One side of a robot's wrist swings on this part, while a fast shaft for the tool's rotation runs through its centre. Datum: the outer face of the forearm's cheek, inward positive.

- Cheek: 4.5 mm thick, bore 33 H7, four M3 threads on 44 mm. One lies on the line of a belt that passes just outside.
- Wrist bearing: 30 x 42 x 7, from 5.5 to 12.5 mm, outer ring pressed in the wrist. The joint is held endwise elsewhere, so the inner ring must slide.
- Through shaft: two bearings 6 x 13 x 5, at −1 to 4 and at 9 to 14 mm. The outer one locates the shaft, the inner one floats. Up to 6000 rpm.
- Pulley: 30 mm across, without rims; its face is 3.5 mm outside the cheek. The belt's two spans run 15 mm to either side of the axis.

Side load is up to about 400 N, from the forearm's roll torque of 15 N m, shared with another bearing 38 mm away. Greased inside. 800 a year.

Two rotations share this axis, so their seats must be true to each other. I turn the piece from C45 steel and keep the bearing seats on one axis.

A 32.97 mm body centres in the cheek, under a flange 51 mm across and 2 mm thick. The flange leaves 1.5 mm to the pulley.

The journal for the wrist bearing is 29.99 mm, so its ring can slide. A shoulder stands 0.3 mm clear of the ring. Stress doesn't set this size: 400 N acts only 4.5 mm from the cheek's inner face, which gives under 1 MPa.

Inside, one 13.02 mm bore takes both small bearings. A lip with a 10.5 mm opening, 1 mm thick, stops the outer one, which is set there with retaining compound. The inner one floats in the same bore.

Four 3.4 mm holes match the cheek's threads, which keeps the screw heads between and outside the belt's two spans.

The model, in build123d:

```python
"""Wrist stub axle.

z points outward along the wrist's axis, against the brief's count: the cheek's outer face is at z = 33. x points along the belt to its motor.
The tables also hold sizes of the arm's other parts.
"""

import math
from collections import namedtuple
from build123d import *

J2_X, J2_Z, UPPER, ELBOW, FORE, NOSE = 100, 320, 250, 20, 250, 65
CENTRE = (0, 0)
LEAD_IN = 0.5
FIT, SLIDE, FLOAT = 0.03, 0.01, 0.3  # play of a pilot; of a floating bearing on its journal, and along it
PILOT = 2  # depth to which a reducer's output enters its link
TIGHT = 0.01
K5 = 0.005
SLIP = 0.02  # play of an outer ring in a G7 seat
PITCH = {3: 0.5, 4: 0.7, 5: 0.8, 6: 1, 8: 1.25, 10: 1.5}
CLEAR = {3: 3.4, 4: 4.5, 5: 5.5, 6: 6.6, 8: 9}
HEAD = {3: 5.5, 4: 7, 5: 8.5, 6: 10}
BASE_TOP = 164
J1_LEDGE = 121  # seat of the motor plate
SHOULDER_WEB = 51
SHOULDER_FLOOR = 194
UPPER_WEB = 53
ELBOW_FRONT = 61
ELBOW_BOSS = 43.5
FORE_BACK = 95
FORE_WALL = 101.5
FORK_GAP = 28.5
FORE_RIM = 33
WRIST_HALF = 27.5
J6_SEAT = 32.5
FLANGE_D, FLANGE_T, FLANGE_NECK = 55, 4, 37.5
TOOL_PCD, TOOL_BORE, TOOL_PIN, TOOL_PILOT, TOOL_STEP = 31.5, 20, 5, 40, 6  # ISO 9409-1-31.5-4-M5
Servo = namedtuple("Servo", "watts torque side corner pilot pcd screw flange shaft stator brake cap_d cap grams")
SERVO_400 = Servo(400, 1.27, 60, 39.5, 50, 70, 5, 7, 14, 62, 26, 48, 15, 1750)
SERVO_150 = Servo(150, 0.48, 40, 26.8, 30, 46, 3, 5, 8, 62, 15, 26, 22, 850)
SERVO_50 = Servo(50, 0.16, 40, 26.8, 30, 46, 3, 5, 8, 36, 15, 26, 8, 500)
KEY = {8: (3, 1.8), 10: (3, 1.8), 12: (4, 2.5), 14: (5, 3)}
FLAT = 0.5
PULLEY_KEY, CAM_KEY = {"J2": 10, "J3": 8}, {"J2": 14, "J3": 10}
END_SCREW, END_GRIP, END_GAP = {8: 3, 10: 4, 14: 4}, 8, 0.2  # shaft: the screw that clamps its pulley to the shoulder; its length; the shaft ends short of its washer
SET_SCREW = {6: 3, 10: 4, 12: 5}  # shaft: the set screw that holds a hub endwise
Hollow = namedtuple("Hollow", "size ratio torque od ft pcd n screw body depth outz length bore shaft outd opcd on om ind ipcd grams")
HOLLOW = {"J1": Hollow(25, 50, 39, 115, 9, 102, 12, 4, 90, 25.5, 23, 55.5, 29, 35, 76, 57, 12, 4, 42, 35.5, (1428, 420, 200)),
          "J4": Hollow(17, 50, 11, 75, 7, 68.5, 8, 3, 62, 17, 19, 43.5, 19, 23, 50, 36, 8, 3, 32, 25.5, (480, 170, 70))}
J1_FACE, J4_FACE = BASE_TOP + HOLLOW["J1"].outz, FORE_BACK + PILOT
J4_SEAT = J4_FACE - HOLLOW["J4"].outz
Cup = namedtuple("Cup", "series size ratio torque od length mouth teeth pcd n screw outd hub proud opcd on om shaft bearing pilot grams")
CUP = {"J2": Cup("standard", 25, 80, 63, 85, 44, 66, 10, 77, 12, 4, 56, 16, 3, 38, 8, 6, 12, "6801", "6800", (850, 340, 240)),
       "J3": Cup("high-torque", 17, 80, 29, 62, 34, 45, 6.5, 55, 8, 3, 40, 11, 3, 26, 8, 4, 10, "6800", "686", (375, 110, 65)),
       "J5": Cup("short high-torque", 14, 50, 4.8, 50, 19, 37, 4, 44, 6, 3, 34, 7.5, 2.5, 27, 6, 3, 6, "686", "684", (125, 50, 28)),
       "J6": Cup("short high-torque", 14, 50, 4.8, 50, 20.5, 37, 4, 44, 6, 3, 34, 9, 3, 13.5, 6, 3, 6, "686", None, (130, 62, 28))}
Dowel = namedtuple("Dowel", "d length head pcd angle")
DOWEL = {"J1": Dowel(5, 12, 5, 57, 15), "J2": Dowel(5, 12, 5, 38, 22.5), "J3": Dowel(3, 8, 4, 26, 22.5),
         "J4": Dowel(3, 8, 4, 36, 67.5), "J5": Dowel(3, 8, 4, 27, 30), "J6": Dowel(3, 8, 4, 27, 90)}
DOWEL_END = 0.5
CLAMP_RING = {"J2": (49, 25, 3), "J3": (33, 18, 2)}
OIL_CIRCLE, OIL_THREAD, OIL_ANGLES = 59, 5, {"filler": 90, "level": 330, "drain": 285}  # angles in the shoulder's side view
MOUTH, CAP_T, CAP_FLANGE, CAP_GRIP, CAP_PLAY = 2, 10, 4, 7, 0.07  # depth of a reducer's pilot bore; bearing caps of J2 and J3
CAP = {"J2": (102, 93.5, 19, 3), "J3": (75, 68.5, 16, 4)}  # flange, bolt circle, diameter and width of the seal
SEAL_Z = 2 - CAP_T
WRIST_CAP_D, WRIST_CAP_FLANGE, STUB_D, STUB_END = 51, 2, 33, 19
BEARING = {"6801": (12, 21, 5), "6800": (10, 19, 5), "686": (6, 13, 5), "684": (4, 9, 4)}
Support = namedtuple("Support", "bore od width kn grams port seat start")
SUPPORT = {"J2": Support(65, 85, 10, 11.9, 128, 50, 40.5, 45), "J3": Support(50, 65, 7, 6.1, 52, 34, ELBOW_BOSS, 47),
           "J5": Support(30, 42, 7, 2.9, 25, 35, None, WRIST_HALF - 7)}
HOME_D = 3
HOME = {"J2": (50, 270), "J3": (38.5, 190), "J4": (35, 135), "J5": (28, 235), "J6": (22, 90)}  # radius, angle
MITRE_BACK = 16
MITRE_SPACER = (6, 8, 3)  # between gear and bearing: it takes the thrust, and its grade sets the backlash
Belt = namedtuple("Belt", "pitch width teeth driven driver height motor plate screw ears")
BELT = {"J1": Belt(3, 9, 110, 56, 35, 11, SERVO_400, 5, 5, [(20, 39), (-20, 39), (-20, -39), (20, -39)]),
        "J2": Belt(3, 9, 115, 40, 40, 11, SERVO_400, 5, 4, [(36.5, 0), (0, 36.5), (-36.5, 0), (-4, -36.5)]),
        "J3": Belt(3, 6, 133, 28, 32, 9.3, SERVO_150, 3, 4, [(27, -6), (-6, 25), (-26.5, -14)]),
        "J4": Belt(2, 6, 107, 60, 46, 9.3, SERVO_50, 3, 3, [(24.5, -15.8), (-9.5, 37.5), (-15, 28)]),  # a driver reaches all three from the elbow's back
        "J5": Belt(2, 4, 111, 39, 30, 6.3, SERVO_50, 3, 3, [(26.5, 0), (0, 26.5), (-26.5, 0), (0, -26.5)]),
        "J6": Belt(2, 4, 174, 48, 48, 6.3, SERVO_50, 3, 3, [(26, -12), (26, 2), (0, 26.5)])}
Sleeve = namedtuple("Sleeve", "end bore tube seat flange t screws")
SLEEVE = {"J1": Sleeve(116, 22.5, 27.4, 30, 49, 2, [(-21, 0), (21, 0)]), "J4": Sleeve(44, 16, 18, 20, 30, 2.5, [(-12.5, 0), (12.5, 0)])}
POST = 12  # pillars of the J4 motor plate


def frame(origin, z, x):
    return Plane(origin=origin, x_dir=x, z_dir=z).location


def slant(angle):
    """A direction in a link's side view."""
    return math.cos(math.radians(angle)), 0, math.sin(math.radians(angle))


X, Y, Z = Vector(1, 0, 0), Vector(0, 1, 0), Vector(0, 0, 1)
BELT_SLANT = {"J2": 224.5, "J3": 268.5}
STAGE = {"J1": frame((0, 0, J1_LEDGE), Z, -X), "J2": frame((J2_X, -SHOULDER_WEB, J2_Z), -Y, slant(BELT_SLANT["J2"])),
         "J3": frame((0, -UPPER_WEB, UPPER), -Y, slant(BELT_SLANT["J3"])), "J4": frame((ELBOW_FRONT - POST - BELT["J4"].plate, 0, ELBOW), X, -Z) * Rot(0, 0, 14.2),
         "J5": frame((FORE, -FORE_RIM, 0), -Y, -X), "J6": frame((FORE, FORE_RIM, 0), Y, slant(189.5))}
REDUCER = {"J1": Pos(0, 0, BASE_TOP) * Rot(0, 0, 15), "J2": frame((J2_X, CAP_T - CAP_FLANGE - SHOULDER_WEB, J2_Z), Y, slant(BELT_SLANT["J2"])),
           "J3": frame((0, CAP_T - CAP_FLANGE - UPPER_WEB, UPPER), Y, slant(BELT_SLANT["J3"])), "J4": frame((J4_SEAT, 0, ELBOW), X, Y) * Rot(0, 0, 22.5),
           "J5": frame((FORE, -FORK_GAP, 0), Y, X), "J6": frame((J6_SEAT, 0, 0), X, Z)}


def on(axis, level):
    """The sketch plane across an axis; its coordinates are (y, z), (x, z) or (x, y)."""
    return {"X": Plane.YZ.offset(level), "Y": Plane.XZ.offset(-level), "Z": Plane.XY.offset(level)}[axis]


def ring(pcd, count, start=0, at=CENTRE):
    turns = [math.radians(start + 360 * k / count) for k in range(count)]
    return [(at[0] + pcd / 2 * math.cos(t), at[1] + pcd / 2 * math.sin(t)) for t in turns]


def box(u0, u1, v0, v1, r=0):
    return [(u0 + r, v0 + r, r), (u1 - r, v0 + r, r), (u1 - r, v1 - r, r), (u0 + r, v1 - r, r)]


def arcs(outline):
    """Each circle with the angle of the outward normal where its arc starts, and the arc's sweep."""
    normals = [math.atan2(b[1] - a[1], b[0] - a[0]) - math.acos((a[2] - b[2]) / math.dist(a[:2], b[:2])) for a, b in zip(outline, [*outline[1:], outline[0]])]
    return [(*c, normals[k - 1], (normals[k] - normals[k - 1]) % math.tau - math.tau * (c[2] < 0)) for k, c in enumerate(outline)]


def face_of(outline):
    if len(outline) == 1:
        return Face(Wire.make_circle(outline[0][2], Plane((*outline[0][:2], 0))))
    spans = [[Vector(u + r * math.cos(a + sweep * f), v + r * math.sin(a + sweep * f)) for f in (0, 0.5, 1)] for u, v, r, a, sweep in arcs(outline)]
    edges = []
    for span, following in zip(spans, [*spans[1:], spans[0]]):
        if (span[0] - span[2]).length > 1e-6:
            edges.append(Edge.make_three_point_arc(*span))
        edges.append(Edge.make_line(span[2], following[0]))
    return Face(Wire(edges))


def pad(axis, outline, start, end, draft=0, mode=Mode.ADD):
    """Extrudes an outline from one level to another."""
    plane, way = on(axis, start), {"X": X, "Y": Y, "Z": Z}[axis] * math.copysign(1, end - start)
    sketch = face_of(outline if plane.z_dir.dot(way) > 0 else [(u, -v, r) for u, v, r in outline[::-1]])
    solid = extrude(sketch, amount=abs(end - start), taper=draft, mode=Mode.PRIVATE).solid()
    add(solid.moved(frame(plane.origin, way, plane.x_dir)), mode=mode)


def hollow(axis, outline, start, end, draft=0):
    return pad(axis, outline, start, end, draft, Mode.SUBTRACT)


def turn(profile, mode=Mode.ADD):
    """Revolves a profile of (r, z) about z."""
    return revolve(Face(Wire.make_polygon([(r, 0, z) for r, z in profile])), Axis.Z, mode=mode)


Cut = namedtuple("Cut", "kind axis top floor where d", defaults=[0])


def machine(cuts):
    """Takes the machined features out of the part that is being built."""
    for cut in cuts:
        depth, down = abs(cut.top - cut.floor), math.copysign(1, cut.floor - cut.top)
        if cut.kind in ("face", "pocket"):
            hollow(cut.axis, cut.where, cut.top - down, cut.floor)
        elif cut.kind == "groove":
            with BuildSketch(mode=Mode.PRIVATE) as slot:
                SlotArc(Edge.make_circle(cut.where[0], start_angle=cut.where[1], end_angle=cut.where[2]), cut.d)
            extrude(on(cut.axis, cut.top) * slot.sketch_local.face(), amount=depth, both=True, mode=Mode.SUBTRACT)
        else:
            r, lead = cut.d / 2, LEAD_IN * (cut.kind == "seat" and depth > 1)
            profile = [(0, 0), (r + lead, 0), *([(r, lead)] if lead else []), (r, depth), (0, depth)]
            if cut.kind == "tap":  # the core drill goes three pitches deeper
                core, end = r - PITCH[cut.d] / 2, depth + 3 * PITCH[cut.d]
                profile[-1:] = [(core, depth), (core, end), (0, end)]
            tool, way = turn(profile, Mode.PRIVATE).solid(), {"X": X, "Y": Y, "Z": Z}[cut.axis] * down
            add([tool.moved(Plane(on(cut.axis, cut.top).from_local_coords(tuple(p[:2])), z_dir=way).location) for p in cut.where], mode=Mode.SUBTRACT)


def home_spot(joint, at=CENTRE):
    return ring(2 * HOME[joint][0], 1, HOME[joint][1], at)


def dowel_spot(joint):
    return ring(DOWEL[joint].pcd, 1, DOWEL[joint].angle)


J6_SHOULDER = MITRE_BACK + MITRE_SPACER[2]


def steps(start, *lengths):
    """One side of a turned profile: (diameter, z up to which it runs), from start on."""
    points = []
    for d, z in lengths:
        points += [(d / 2, start), (d / 2, z)]
        start = z
    return points


def broken(side, outward, c=0.3):
    """The same with every outside edge chamfered."""
    padded, points = [(side[0][0] - outward * 9, side[0][1]), *side, (side[-1][0] - outward * 9, side[-1][1])], []
    for before, (r, z), after in zip(padded, side, padded[2:]):
        if before[1] == z and outward * (r - before[0]) > 2 * c:
            points += [(r - outward * c, z), (r, z + c)]
        elif after[1] == z and outward * (r - after[0]) > 2 * c:
            points += [(r, z - c), (r - outward * c, z)]
        else:
            points.append((r, z))
    return points


def pulley_half(belt):
    return belt.width / 2 + (0.8 if belt.width < 6 else 1.25)


def pulley_z(joint):
    """The middle of the belt, along its reducer's axis."""
    return round((REDUCER[joint].inverse() * STAGE[joint] * Pos(0, 0, BELT[joint].height)).position.Z, 3)


def flat(start, end):
    """The flat of a 6 mm shaft."""
    return Cut("face", "X", 3, 3 - FLAT, box(-3, 3, start, end))


def key_outline(shaft, start, length):
    r = KEY[shaft][0] / 2
    return [(0, start + r, r), (0, start + length - r, r)]


def keyway(shaft, start, length):
    return Cut("pocket", "X", shaft / 2, shaft / 2 - KEY[shaft][1], key_outline(shaft, start, length))


def cam_set(cup):
    return MOUTH + cup.teeth + SET_SCREW[cup.shaft] / 2 + 1


def cam_top(cup):
    return 2 * cam_set(cup) - MOUTH - cup.teeth


def pulley_seat(joint):
    return CUP[joint].shaft - 2 * (joint in CAP)


Turned = namedtuple("Turned", "outside inside cuts")
SPIGOT, COLLAR_END, SLEEVE_GRIP = MOUTH - 0.2, 3, 5.5
CROSS_PULLEY, STUB_TOP = FORE_RIM + BELT["J6"].height, FORE_RIM + WRIST_CAP_FLANGE
OIL_PORTS = {name: ring(OIL_CIRCLE, 1, BELT_SLANT["J2"] - angle)[0] for name, angle in OIL_ANGLES.items()}
TURNED = {}
for j in ("J2", "J3", "J5"):
    cup = CUP[j]
    (d, od, wide), (journal, _, long), hub = BEARING[cup.bearing], BEARING[cup.pilot], cup.length - cup.hub
    outer, inner = (pulley_z(j) + side * pulley_half(BELT[j]) for side in (-1, 1))
    journals = (d + K5, SPIGOT), (d + 2, COLLAR_END), (d, hub - FLOAT), (journal - SLIDE, hub + long)
    if j == "J5":
        back = FORK_GAP - STUB_TOP
        TURNED["J5 input shaft"] = Turned(steps(outer, *journals), [], [flat(outer, inner), flat(MOUTH + cup.teeth, hub)])
        TURNED["J5 bearing cap"] = Turned(steps(back, (WRIST_CAP_D, FORK_GAP - FORE_RIM), (cup.mouth - FIT, SPIGOT)), steps(back, (od - 2.5, SPIGOT - wide), (od + SLIP, SPIGOT)),
                                          [Cut("drill", "Z", back, back + WRIST_CAP_FLANGE, ring(cup.pcd, cup.n), CLEAR[3])])
        continue
    (flange, pcd, seal, _), far, seat = CAP[j], SUPPORT[j], pulley_seat(j)
    TURNED[f"{j} input shaft"] = Turned(steps(outer + END_GAP, (seat, inner), *journals), [],
                                        [keyway(seat, outer - 3, PULLEY_KEY[j] + END_GAP + 3), keyway(d, cam_top(cup) - CAM_KEY[j], CAM_KEY[j]),
                                         Cut("tap", "Z", outer + END_GAP, outer + END_GRIP, [CENTRE], END_SCREW[seat])])
    across, bore, thick = CLAMP_RING[j]
    TURNED[f"{j} clamp ring"] = Turned(steps(0, (across, thick)), steps(0, (bore, thick)), [Cut("drill", "Z", thick, 0, ring(cup.opcd, cup.on), CLEAR[cup.om])])
    TURNED[f"{j} bearing cap"] = Turned(steps(-CAP_T, (flange, CAP_FLANGE - CAP_T), (cup.od + 0.5 - CAP_PLAY, 0), (cup.mouth - FIT, SPIGOT)),
                                        steps(-CAP_T, (d + 2, SEAL_Z), (seal, SPIGOT - wide), (od + SLIP, SPIGOT)),
                                        [Cut("drill", "Z", -CAP_T, CAP_FLANGE - CAP_T, ring(pcd, 8), CLEAR[cup.screw]), Cut("drill", "Z", -CAP_T, 0, ring(cup.pcd, cup.n, 180 / cup.n), CLEAR[cup.screw]),
                                         Cut("bore", "Z", -CAP_T, -CAP_GRIP, ring(cup.pcd, cup.n, 180 / cup.n), HEAD[cup.screw] + 1),
                                         *[Cut("tap", "Z", -CAP_T, SPIGOT, list(OIL_PORTS.values()), OIL_THREAD)] * (j == "J2")])
    lip = far.start + far.width + FLOAT - far.seat
    TURNED[f"{j} support sleeve"] = Turned(steps(-3, (far.port - FIT, 0), (far.bore - SLIDE, lip), (far.bore + 4, lip + 1.2)),
                                           [(far.port / 2 - 1, -3), (far.port / 2 - 1.5, -2), (far.port / 2 - 1.5, lip - 1.5), (far.port / 2 - 1.1, lip + 0.4), (far.port / 2 - 0.3, lip + 1.2)],
                                           [Cut("drill", "Z", lip + 1.2, 0, ring(far.port + 7, 6), CLEAR[3]), Cut("bore", "Z", lip + 1.2, SLEEVE_GRIP, ring(far.port + 7, 6), 6)])
J6_TIP, CROSS_ENDS = J6_SEAT + cam_top(CUP["J6"]), [CROSS_PULLEY + side * pulley_half(BELT["J6"]) for side in (-1, 1)]
TURNED["J6 input shaft"] = Turned(steps(6, (6 + K5, J6_SHOULDER + 5), (8, J6_SEAT - 5), (6 + K5, J6_TIP)), [], [flat(6, MITRE_BACK + 1), flat(J6_SEAT + MOUTH + CUP["J6"].teeth, J6_TIP)])
TURNED["J6 cross shaft"] = Turned(steps(6, (6 + K5, STUB_END + 5), (8, STUB_TOP - 6), (6 + K5, CROSS_ENDS[1])), [], [flat(6, MITRE_BACK + 1), flat(*CROSS_ENDS)])
TURNED["Wrist stub axle"] = Turned(steps(STUB_END, (SUPPORT["J5"].bore - SLIDE, WRIST_HALF + FLOAT), (STUB_D - FIT, FORE_RIM), (WRIST_CAP_D, STUB_TOP)), steps(STUB_END, (BEARING["686"][1] + SLIP, STUB_TOP - 1), (10.5, STUB_TOP)),
                                   [Cut("drill", "Z", STUB_TOP, FORE_RIM, ring(CUP["J5"].pcd, 4), CLEAR[3])])
TURNED["J6 bearing retainer"] = Turned(steps(0, (CUP["J6"].mouth - FIT, MOUTH - 0.1)), steps(0, (10.5, MOUTH - 0.1)), [])
J6_FACE, TOOL_FLOOR = J6_SEAT + CUP["J6"].length, NOSE - TOOL_STEP - CUP["J6"].om  # the screws' heads lie under the tool's bore
TURNED["Tool flange"] = Turned(steps(J6_FACE - PILOT, (FLANGE_NECK, NOSE - TOOL_STEP - FLANGE_T), (FLANGE_D, NOSE - TOOL_STEP), (TOOL_PILOT - 2 * SLIDE, NOSE)),
                               steps(J6_FACE - PILOT, (CUP["J6"].outd, J6_FACE), (7, TOOL_FLOOR), (TOOL_BORE, NOSE)),
                               [Cut("drill", "Z", TOOL_FLOOR, J6_FACE, ring(CUP["J6"].opcd, CUP["J6"].on), CLEAR[3]), Cut("tap", "Z", NOSE, NOSE - 8, ring(TOOL_PCD, 4, 45), 5),
                                Cut("ream", "Z", NOSE, NOSE - TOOL_STEP, ring(TOOL_PCD, 1), TOOL_PIN), Cut("ream", "Z", J6_FACE, J6_FACE + DOWEL["J6"].length - DOWEL["J6"].head + DOWEL_END, dowel_spot("J6"), DOWEL["J6"].d - 2 * TIGHT),
                                Cut("ream", "Z", NOSE - TOOL_STEP, NOSE - TOOL_STEP - FLANGE_T - 0.5, home_spot("J6"), HOME_D)])
for j, seat, wall in (("J1", J1_FACE + 2, SHOULDER_FLOOR), ("J4", J4_FACE + 1.5, FORE_WALL)):
    tube = SLEEVE[j]
    r, face = tube.bore / 2, wall + tube.t
    tail = [(tube.tube / 2 - 0.6, tube.end), (r + 0.1, tube.end + 1), (r, tube.end + 3)]  # both mouths are flared
    TURNED[f"{j} cable sleeve"] = Turned(steps(tube.end, (tube.tube, seat), (tube.seat - 2 * FIT, wall), (tube.flange, face)),
                                         [*tail, (r, seat + 1), (tube.seat / 2 - 0.3, face)], [Cut("drill", "Z", face, wall, tube.screws, CLEAR[3])])
TURNED = {name: Turned(broken(t.outside, 1), broken(t.inside, -1) if t.inside and "sleeve" not in name else t.inside, t.cuts) for name, t in TURNED.items()}


def turned_blank(name):
    outside, inside, _ = TURNED[name]
    with BuildPart() as blank:
        turn(outside + (inside or [(0, outside[0][1]), (0, outside[-1][1])])[::-1])
    return blank.part


name = "Wrist stub axle"

with BuildPart() as piece:
    add(turned_blank(name))
    machine(TURNED[name].cuts)

result = piece.part
```
